On the hollow shaft of a welding robot's wrist sit a bearing, a spacer and a thin gear. This part clamps all three against a shoulder.

- Shaft thread: M56 x 0.75, starting 1 mm above the gear's end face.
- The gear has 65 teeth of module 1, so its roots lie on 62.5 mm. It turns with this part.
- A fixed wall stands 7 mm above the gear's face. Its 63 mm hole holds a seal, which begins 2 mm further up.
- A pull of up to 1 kN along the shaft, reversing, with the joint turning both ways. It must not work loose.
- It is tightened from above on the bench, with the gear already in place, before the shaft goes in under the fixed wall.
- It runs in oil.
- Yearly need: 3,000.

Height and diameter come from the neighbours. At 5.5 mm high it stays 1.5 below the fixed wall, and at 62 across it ends inside the gear's roots, so the teeth stay free over their full width.

About six turns of the thread engage in that height. 1 kN over its 56 mm is a few MPa, so plain C45 is enough, turned from bar or tube. The flat end offers the gear about 480 mm² to bear on.

The ring is only 3 mm thick round its thread. A hexagon within 62 mm would be 53.7 across flats, less than the thread itself, and side holes would leave too little wall over the thread. One milled groove across the top face, 4 wide and 1.5 deep, makes two opposite slots for a face spanner and leaves 4 mm of full ring below.

There is no height for a second nut. The fine pitch resists turning back, and thread locker secures it. Edges are broken by 0.3, and the part is tumbled so that no burr gets into the oil.

CAD program (FreeCAD, mm):

```python
"""Flange nut."""

import FreeCAD as App
import Part
from FreeCAD import Vector

NUT_THREAD = 56
NUT_D = 62
NUT_H = 5.5
NUT_SLOT = (4, 1.5)


def turned(profile):
    """A solid of revolution about Z from (radius, z) corners."""
    points = [Vector(r, 0, z) for r, z in profile]
    face = Part.Face(Part.makePolygon(points + points[:1]))
    return face.revolve(Vector(0, 0, 0), Vector(0, 0, 1), 360)


def nut_blank(bore):
    r, R, mouth = bore / 2, NUT_D / 2, NUT_THREAD / 2 + 0.1
    return ((mouth, 0), (R - 0.3, 0), (R, 0.3), (R, NUT_H - 0.3), (R - 0.3, NUT_H), (mouth, NUT_H), (r, NUT_H - mouth + r), (r, mouth - r))


nut = turned(nut_blank(NUT_THREAD))
width, depth = NUT_SLOT
slot = Part.makeBox(NUT_D + 2, width, depth, Vector(-NUT_D / 2 - 1, -width / 2, NUT_H - depth))  # for a face spanner
nut = nut.cut(slot)

result = nut
Part.show(result)
```
